In a plate reader's dark chamber, a cross slide moves front to back with the drawer's rail and drive. From the left rail block's centre, x runs right, y back (mm).

- Below: rail blocks at (0,0) and (288,0), M3 threads 20 x 20, on rails fixed to an aluminium deck. Lead nut at (38,0), threads 17 apart along x.
- On top: drawer rail 323 x 12, centre (148,21), M3 screws 50 and 150 either side. 4 mm stop pins at (−16.5,21) and (312.5,21).
- Drawer screw: y −6, 8 above the top face. Its 36 square motor bracket has M3 feet at (−24,−32) and (−24,20), motor to the left; end support feet at (312,−15) and (312,3).
- Position sensor, M3: (−15,−31).
- M5 transport screw passes at (52,−13.5).
- With the slide at its front stop, a fixed read head reaches y −20.7 from x 149 to 205.
- Load: 5 N, 176 beyond the right block.
- 50 °C; 600 a year.

This part ties two rails together and gives the drawer's rail a flat seat. A 6 mm aluminium plate is enough, laser cut, then drilled, reamed and tapped. Aluminium grows with the deck as the chamber warms, so the blocks are not forced sideways on their rails.

Six millimetres gives M3 threads a depth of twice their diameter. The load bends the plate by 5 N x 176 mm = 880 N mm. Across the right block's screws and a rail screw, about 35 mm of full-thickness width remains, so the stress is 880 / (35 x 6² / 6) = 4 MPa.

Most of the plate is a bar 51 mm wide, whose front edge passes the read head with 1.7 mm to spare. The left end widens to 70 mm for the bracket's front foot and the sensor.

The motor's axis is 8 mm above the plate, so a 44 mm notch lets motor and bracket hang below the top face. Black anodising cuts stray light.

CAD program (FreeCAD, mm):

```python
"""Cross slide. The left rail block's centre is at (-188, 72); z is 0 at the plate's underside."""

import FreeCAD as App
import Part
from FreeCAD import Vector

CLEAR = 3.4
TIGHT = 0.02


def grid(x, y, dx, dy): return sorted({(x + i * dx / 2, y + j * dy / 2) for i in (-1, 1) for j in (-1, 1)})


def bores(points, d, depth): return [(x, y, d, depth) for x, y in points]


WELL_PITCH = 9
DECK_T = 6
BLOCK_L = 45.4
FOCUS, SPOT_FACE = (-13, -78, 111), (6.5, 1)
Y_RAIL_X = (-188, 100)
Y_BLOCK_Y = 72
X_RAIL_AT = (-40, 93)
X_RAIL_L = 323
X_RAIL_SCREWS = (-150, -50, 50, 150)
PARK_X, STOP_PIN, RAIL_END = FOCUS[0] + WELL_PITCH / 2, (4, 16), 1  # the stop pins stand clear of the rails' ends
X_TRAVEL = X_RAIL_L + 2 * RAIL_END - BLOCK_L
X_STOPS_APART = X_TRAVEL + BLOCK_L + STOP_PIN[0]
Y_MOTOR_AT = (-150, -80)
X_MOTOR_AT = (-216, 66)
MOTOR = (35, 28)
NUT_HOLES = 17
BRACKET_T = 8
MOTOR_ROOM = 22
EAR_Y = 26
SUPPORT_X = 124
SUPPORT_HOLES_APART = 18
SLIDE_OUTLINE = [(-220, 34), (-186, 34), (-186, 53), (128, 53), (128, 104), (-220, 104)]
X_SENSOR_AT = (-203, 41)
LOCK_AT = (-127.5, 58.5)
LOCK_HOLE = 5.5
LOCK_SPOT = (PARK_X + LOCK_AT[0], LOCK_AT[1])
SLIDE_SCREWS = [p for x in Y_RAIL_X for p in grid(x, Y_BLOCK_Y, 20, 20)] + grid(Y_MOTOR_AT[0], Y_BLOCK_Y, NUT_HOLES, 0)
SLIDE_HOLES = (bores(SLIDE_SCREWS, CLEAR, DECK_T) + bores(SLIDE_SCREWS, *SPOT_FACE)
               + bores([(X_RAIL_AT[0] + x, X_RAIL_AT[1]) for x in X_RAIL_SCREWS] + [X_SENSOR_AT]
                       + grid(SUPPORT_X, X_MOTOR_AT[1], 0, SUPPORT_HOLES_APART)
                       + grid(X_MOTOR_AT[0] + BRACKET_T / 2, X_MOTOR_AT[1], 0, 2 * EAR_Y), 3, DECK_T)  # tap
               + bores(grid(*X_RAIL_AT, X_STOPS_APART, 0), STOP_PIN[0] - TIGHT, DECK_T)  # ream
               + bores([LOCK_SPOT], LOCK_HOLE, DECK_T))


def prism(outline, z0, z1, r):
    points = [Vector(x, y, z0) for x, y in outline]
    solid = Part.Face(Part.makePolygon(points + points[:1])).extrude(Vector(0, 0, z1 - z0))
    return solid.makeFillet(r, [e for e in solid.Edges if abs(e.Vertexes[0].Z - e.Vertexes[-1].Z) > 0.001])


def block(x0, x1, y0, y1, z0, z1, r):
    """A rectangle drawn at z0 and extruded to z1."""
    return prism([(x0, y0), (x1, y0), (x1, y1), (x0, y1)], z0, z1, r)


def drill(solid, holes):
    return solid.cut([Part.makeCylinder(d / 2, depth, Vector(x, y, DECK_T - depth)) for x, y, d, depth in holes])


slide = prism(SLIDE_OUTLINE, 0, DECK_T, r=3)
slide = slide.cut(block(X_MOTOR_AT[0] - MOTOR[1], X_MOTOR_AT[0] + BRACKET_T + 2.5,
                        X_MOTOR_AT[1] - MOTOR_ROOM, X_MOTOR_AT[1] + MOTOR_ROOM, 0, DECK_T, r=3))
slide = drill(slide, SLIDE_HOLES)

result = slide
Part.show(result)
```
